This part closes the top of a toy robot's torso and keeps the head on; 100,000 are needed a year. With x and y from the robot's middle and z from the floor, the torso's opening is 44 mm wide and runs from y = -24.2 (front) to 17.5 in a curved shell 1.9 thick with its top at z = 136.7, with ledges inside at z = 126.3 in front and 132.3 behind, while the head's floor lies between z = 137.0 and 140.1 and has an oval hole of 38.3 x 29.7. Head and torso each close round the part from front and rear, the head's weight must rest on the torso, on a seat beside the opening from y = -5 to 5, and not here, seven leads of 0.9 mm pass up the middle, and a child may push the head back with 70 N at z = 204.

Both neighbours close round the part, so flanges can hold it without screws. One flange lies under the torso's shell, 1.4 mm beyond the opening and 1.6 thick. Over the middle 13 mm of the front, the cut that clears the ledge trims it, to about 0.2 beyond the opening at x = 0, so there the shell holds it on both sides of that stretch. The other runs all round the neck above the head's floor, 2 wide and 2 thick, with 0.1 of play. The top face lies 0.25 below the torso's skin, so the head bears on the torso.

The push gives 70 x (204 - 137) = 4,700 N·mm. In the oval neck, 38 x 29.4 with a wall of about 2, that is only 3.4 MPa. The upper flange works harder: the head tilts on a seat that ends at y = 5, so over a lever of about 21 mm the flange's front edge holds some 225 N. It therefore runs all round and has no gaps. Three ribs, 1.2 thick, tie the neck to the front of the collar, where that pull arrives.

The hollow neck passes the leads. ABS is tough enough and moulds cheaply. The upper flange is an undercut, so two slides close round the neck beneath it.

CAD program (build123d, mm):

```python
"""Neck collar. Fills the top of the torso and carries the head on an oval neck with a flange."""

import math
from bisect import bisect
from functools import cache
from itertools import accumulate
from build123d import *

WALL = 1.9
DRAFT = math.tan(math.radians(0.7))
PLAY = 0.15  # round a piece that sits in a window
FLANGE, FLANGE_T = 1.4, 1.2  # behind a window: width, thickness (this part's flange is 0.4 thicker)
CAP_T, CAP_RIM = 1.6, 1.3  # of what stands through a window: thickness of its face (this part's is NECK_WALL) and of its rim
PLATE_FACE = WALL + 0.05 + FLANGE_T
NECK_A, NECK_B = 19, 14.7
NECK_FLOOR, NECK_WALL, NECK_FLANGE, NECK_FOOT = 140.2, 2, 2, 132.8  # the head's floor closes under a flange all round the neck, which runs on below the collar
UPRIGHT = Plane((0, 0, 0), (0, 0, 1), (0, 1, 0))  # rows: z, x from and to, y from and to, fullness
TORSO_TOP = 136.7
TORSO = dict(rows=[(56, -33, 33, -32, 23, 3.1), (90, -37, 37, -32.5, 25, 3.3), (104, -38, 38, -33, 26, 3.3), (118, -37, 37, -30.5, 26, 3.2),
                   (126, -35.5, 35.5, -27, 24.5, 2.9), (133, -32, 32, -22, 21, 2.7), (TORSO_TOP, -26, 26, -16.5, 16.5, 2.5)], start=(22, "dome"), at=UPRIGHT)
COLLAR = [(0, -24.2), (16, -21), (21.5, -9), (22, 0), (20.5, 10), (12, 16), (0, 17.5)]
COLLAR_SUNK = 0.25  # below the skin, so that the head bears on the torso
COLLAR_LEDGES = 126.3, 132.3  # under its flange, front and rear


def section(x, y0, y1, z0, z1, n0, n1, mid, side):
    """The outline across X at x: y0 to y1 wide at height mid, z0 to z1 high. n0, n1: fullness toward y0 and y1 (2 is an ellipse). Both halves lean in by their draft."""
    y, half, edges = (y0 + y1) / 2, (y1 - y0) / 2, []
    for high in (z1 - mid, z0 - mid) if side == 0 else ((z1 if side > 0 else z0) - mid,):
        lean, fine = 0.026 * abs(high), []
        for k in range(201):
            c, s = math.cos(k * math.pi / 200), math.sin(k * math.pi / 200) * (0 < k < 200)
            power = 2 / (n1 if c > 0 else n0)
            fine.append(Vector(x, y + (half - lean * s ** power) * math.copysign(abs(c) ** power, c), mid + high * s ** power))
        run = [0, *accumulate((b - a).length for a, b in zip(fine, fine[1:]))]
        spots = [(bisect(run, s := run[-1] * k / 16) - 1, s) for k in range(1, 16)]
        points = [fine[0], *(fine[i] + (fine[i + 1] - fine[i]) * ((s - run[i]) / (run[i + 1] - run[i])) for i, s in spots), fine[-1]]
        ways = [Vector(0, -lean, way * high).normalized() * (run[-1] / 16) for way in (1, -1)]
        edges.append(Edge.make_spline(points, ways, parameters=list(range(17)), scale=False))
    return Wire([*edges, Edge.make_line((x, y0, mid), (x, y1, mid))] if side else edges)


def rounded(row, depth, how):
    """Rows that close the start over depth: a "dome", or "flat" with an edge of that radius."""
    x, y0, y1, z0, z1, *fullness = row
    y, out = (y0 + y1) / 2, []
    for f in (0.15, 0.3, 0.4, 0.5, 0.6, 0.7, 0.8, 0.87, 0.93, 0.97, 0.99, 1):
        size, edge = (f, 0) if how == "dome" else (1, depth * (1 - f))
        out.append((x + depth * (1 - math.sqrt(1 - f * f)), y + (y0 - y) * size + edge, y + (y1 - y) * size - edge, z0 * size + edge, z1 * size - edge, *fullness))
    return out


def even(rows, count):
    """Rows at even steps, on curves that pass through the given ones and never overshoot them."""
    steps = [math.hypot(b[0] - a[0], max(abs(v - u) for u, v in zip(a[1:5], b[1:5]))) for a, b in zip(rows, rows[1:])]
    rates = [[(v - u) / h for u, v in zip(a, b)] for a, b, h in zip(rows, rows[1:], steps)]
    slopes = [rates[0], *([2 * p * q / (p + q) if p * q > 0 else 0 for p, q in zip(a, b)] for a, b in zip(rates, rates[1:])), rates[-1]]
    out = []
    for i in range(count):
        s, k = i * sum(steps) / (count - 1), 0
        while k < len(steps) - 1 and s > steps[k]:
            s, k = s - steps[k], k + 1
        t, h = s / steps[k], steps[k]
        out.append([(1 + 2 * t) * (1 - t) ** 2 * a + t * (1 - t) ** 2 * h * p + t * t * (3 - 2 * t) * b + t * t * (t - 1) * h * q for a, b, p, q in zip(rows[k], rows[k + 1], slopes[k], slopes[k + 1])])
    return out


def body(rows, wall=0, side=0, start=None, at=Plane.XY, count=20):
    """A smooth solid along X through rows (x, y0, y1, z0, z1, fullness), parted at z = 0; its ends lean in by their draft.
    wall: so far inside the skin (outside, if negative). side: 1 or -1 gives that half only, a little past the parting."""
    rows = [(*row[:6], row[-1]) for row in rows]
    rows, wires = even((rounded(rows[0], *start) if start else rows[:1]) + rows[1:], count), []
    for k, row in enumerate(rows):
        a, b = rows[max(k - 1, 0)], rows[min(k + 1, count - 1)]
        leans = [math.atan2((b[i] - a[i]) * (-1) ** i, b[0] - a[0]) for i in range(1, 5)]
        along = wall * math.sin(sum(leans) / 4)
        sizes = [row[i] - (-1) ** i * (wall - along * math.sin(t)) / math.cos(t) for i, t in enumerate(leans, 1)]
        wires.append(section(row[0] + along, *sizes, *row[5:], -side * (0.3 + 0.05 * wall), side))
    first, last, lean = wires[0].center().X + 0.1, wires[-1].center().X - 0.1, 50 * DRAFT
    ends = outline([(first, 0), (first + lean, -50), (last - lean, -50), (last, 0), (last - lean, 50), (first + lean, 50)])
    return at * (Solid.make_loft(wires) & along_y(ends, -100, 100))


def outline(points, radius=0):
    face = Face(Wire.make_polygon(points))
    return face.fillet_2d(radius, face.vertices()) if radius else face


def both_sides(points):
    """The right half of an outline, and its mirror image."""
    return [*points, *((-x, y) for x, y in points[::-1] if x)]


def oval(x, y, a, b):
    return Pos(x, y) * Face(Wire.make_ellipse(a, b))


def along_x(face, x0, x1):
    """An outline in (y, z), drawn out from x0 to x1."""
    return Solid.extrude(Plane.YZ.offset(x0) * face, Vector(x1 - x0, 0, 0))


def along_y(face, y0, y1):
    """An outline in (x, z), drawn out from y0 to y1."""
    return Solid.extrude(Plane.XZ.offset(-y0) * face, Vector(0, y1 - y0, 0))


def along_z(face, z0, z1):
    return Solid.extrude(Plane.XY.offset(z0) * face, Vector(0, 0, z1 - z0))


def tapered(shape, grow, at, z0, z1, draft=2 * DRAFT):
    """The outline shape(grow) at z0 on the plane, narrowing by its draft toward z1."""
    ends = [(z0, grow), (z1, grow - draft * abs(z1 - z0))]
    return at * Solid.make_loft([Pos(0, 0, z) * shape(more).outer_wire() for z, more in ends], ruled=True)


def grown(face):
    return lambda grow: Face(face.outer_wire().offset_2d(grow, Kind.INTERSECTION)) if abs(grow) > 1e-6 else face


def block(x0, x1, y0, y1, z0, z1):
    return Solid.make_box(abs(x1 - x0), abs(y1 - y0), abs(z1 - z0), Plane((min(x0, x1), min(y0, y1), min(z0, z1))))


def rib(at, length, width, z0, z1, draft=DRAFT, radius=0):
    """A rectangle on the plane, length by width at z0, growing by its draft toward z1."""
    ends = [(z0, 0), (z1, draft * abs(z1 - z0))]
    faces = [Pos(0, 0, z) * outline(both_sides([(length / 2 + more, -width / 2 - more), (length / 2 + more, width / 2 + more)]), radius and radius + more) for z, more in ends]
    return at * Solid.make_loft([face.outer_wire() for face in faces], ruled=True)


def window_plug(skin, prism, proud, thick=CAP_T, back=PLATE_FACE):
    """A cap that stands through a window in a shell, with a flange behind the shell's wall. skin(depth) and prism(grow) give the shell and the window."""
    cap = (skin(-proud) & prism(-PLAY)).fuse(skin(WALL + 0.05) & prism(FLANGE))
    return cap - (skin(thick - proud) & prism(-PLAY - CAP_RIM)) - skin(back)


@cache
def torso_skin(wall=0, side=0):
    return body(**TORSO, wall=wall, side=side)


def collar_window(grow=0):
    return tapered(grown(outline(both_sides(COLLAR), 3)), grow + 0.35, Plane.XY, 120, 155)


def neck(grow=0):
    return oval(0, 0, NECK_A + grow, NECK_B + grow)


top, middle = NECK_FLOOR + NECK_FLANGE, TORSO_TOP - 1
above_floor = along_x(outline(both_sides([(0, NECK_FLOOR), (20, NECK_FLOOR + 20 * DRAFT), (20, 150)])), -30, 30)
gusset = along_x(outline([(-26, COLLAR_LEDGES[0] + 1), (-10, NECK_FOOT + 2), (-10, middle), (-26, middle)]), -20, 20) & torso_skin(1) & collar_window(-PLAY - 0.5)
with BuildPart() as collar:
    add(window_plug(torso_skin, collar_window, -COLLAR_SUNK, NECK_WALL, PLATE_FACE + 0.4))
    add([rib(Plane((x, -19, 0)), 1.2, 20, COLLAR_LEDGES[0], top) & gusset for x in (-9, 0, 9)])  # ribs tie the neck to the collar's front
    add([along_z(neck(), middle, top), tapered(neck, 0, Plane.XY, middle, NECK_FOOT), along_z(neck(NECK_FLANGE), NECK_FLOOR - 1, top) & above_floor])
    add(tapered(neck, 0.15 - NECK_WALL, Plane.XY, 125, top + 1, DRAFT), mode=Mode.SUBTRACT)
    add([block(-40, 40, -40, 0, 100, COLLAR_LEDGES[0] + 0.05), block(-40, 40, 10, 40, 100, COLLAR_LEDGES[1] + 0.05)], mode=Mode.SUBTRACT)

result = collar.part
```
